Backlash in a laser head's sideways adjustment is taken out by a spring pushing on the head's tail. This part stands between the two. Distances run outward from the tail's face at mid-travel.

- Tail: flat aluminium, moving 4.25 mm in and out, and sliding 4.3 mm up and down across this part.
- Guide: a plain 8.5 mm bore in an aluminium block, from 5 to 22 mm. Beyond it the bore widens into a thread, which this part must not enter.
- Spring: 6 mm across, 38 mm free, 1.65 N/mm, with its outer end on a plug at 24.5 mm. It must press with about 18 to 32 N over the travel, and must not buckle.
- It has to follow the tail without sticking, in a dusty workshop at 15 to 30 °C.
- One per instrument, 200 a year.

A slim spring, a sliding face and a guide call for a thin cup with the spring inside. I turn it from acetal, which slides on aluminium with little friction and holds a close diameter.

The outside is 8.4 mm, 0.1 mm less than the bore. The inside is 6.3 mm, which leaves a wall of 1.05 mm and encloses 15.5 mm of the spring, so it cannot buckle there.

The length of 17 mm uses nearly all of the plain bore. Pushed fully out, the rear end stands at 21.25 mm, just short of the thread. Fully in, 7.75 mm are still guided.

The closed nose is 1.5 mm thick. The spring is then 23 mm long at mid-travel, and 1.65 x (15 ± 4.25) gives 18 to 32 N. A 1 mm chamfer keeps the nose's edge from catching as the tail slides past. The flat left inside it, 6.4 mm across, lies square on the tail at mid-travel and presses with 25 / 32 mm² = 0.8 MPa.

CAD program (FreeCAD, mm):

```python
"""Plunger."""

import FreeCAD as App
import Part
from FreeCAD import Vector

CORNER = 1
PLUNGER_D = 8.4
PLUNGER_L = 17
PLUNGER_BORE = 6.3
PLUNGER_NOSE = 1.5


def holes(places, way, d, depth):
    """Flat-bottomed holes that start at the places and go that way."""
    return [Part.makeCylinder(d / 2, depth, p, way) for p in places]


UP = Vector(0, 0, 1)

part = Part.makeCylinder(PLUNGER_D / 2, PLUNGER_L)
bottom = [e for e in part.Edges if e.CenterOfMass.z < CORNER / 2]
part = part.makeChamfer(CORNER, bottom)
part = part.cut(holes([Vector(0, 0, PLUNGER_NOSE)], UP, PLUNGER_BORE, PLUNGER_L))

result = part
Part.show(result)
```
